- Guards the plug-in contacts on the back of a 23 kg switch box, on one side, and guides the box onto a busway before any contact touches.
- Datum: the outside of the box's back, its centreline, and the middle contact.
- The busway's rails are 200 mm across their outer edges and run lengthwise. This part passes outside one of them. The rail's face ends up 5 mm from the back.
- Contacts reach 92.5 mm either way of the middle one along the busway. The longest stands 51.4 mm off the back.
- The back is 1.5 mm painted steel with two 5.1 mm holes, 115 from the centreline and 40 either side of the middle contact.
- Worst load: the whole box leans sideways on this part's tip while the fitter feels for the rails overhead. The box is also set down on it.
- Indoors, dry. 1,000 needed a year.

The fitter can't see the contacts, so steel has to find the rail first. The shield stands 54 mm off the back, 2.6 mm beyond the longest contact. Its inner face is 101 mm from the centreline, which leaves 1 mm beside the rail. The two tip corners have 15 mm radii, so they don't catch when the box comes on askew.

It is an angle, laser-cut from 2 mm DC01, folded once and zinc plated. With the box leaning on the tip, 226 N x 52 mm = 11.8 N m acts on a section of 220 x 2 mm, giving 80 MPa. In 1.5 mm it would be 142 MPa, and DC01 may yield from 140.

The 220 mm length covers the row of contacts with 17.5 mm to spare at each end. The 25 mm flange turns outward, so its rivet heads sit beside the rail and not in the 5 mm gap over it.

CAD program (OpenSCAD, mm):

```openscad
// Long shield. z = 0 is the outside of the box's back, and the leg points away from it, toward -z.
// x = 0 is the middle of the leg's thickness, 102 from the box's centreline; y = 0 is the middle contact.

$fn = 96;

BACK = 54;
WALL = 2;
RIVET_HOLE = 5.1;
SHIELD_L = [220, 180];
SHIELD_FIX = [[13, -40], [13, 40]];
FLANGE = 24;
CORNER = 15;

eps = 0.01;
length = SHIELD_L[0];

function arc(c, r, from, to, n = 24) =
    [for (i = [0:n]) let (a = from + (to - from) * i / n) c + r * [cos(a), sin(a)]];

// Section of the flange and the leg, bent at an inside radius of t.
module strip(t) {
    bend = [1.5 * t, -2 * t];
    polygon(concat(
        [[FLANGE, 0]],
        arc(bend, 2 * t, 90, 180),
        [[-t / 2, -BACK], [t / 2, -BACK]],
        arc(bend, t, 180, 90),
        [[FLANGE, -t]]
    ));
}

// Front view, with the lower corners rounded.
module outline() {
    hull() {
        for (side = [-1, 1])
            translate([side * (length / 2 - CORNER), CORNER - BACK])
                circle(CORNER);
        translate([-length / 2, CORNER - BACK])
            square([length, BACK - CORNER + eps]);
    }
}

difference() {
    intersection() {
        rotate([90, 0, 0])
            linear_extrude(length + 2 * eps, center = true)
                strip(WALL);
        translate([-WALL / 2 - eps, 0, 0])
            rotate([90, 0, 90])
                linear_extrude(FLANGE + WALL / 2 + 2 * eps)
                    outline();
    }
    for (p = SHIELD_FIX)
        translate([p[0], p[1], -WALL - eps])
            cylinder(h = WALL + 2 * eps, r = RIVET_HOLE / 2);
}
```
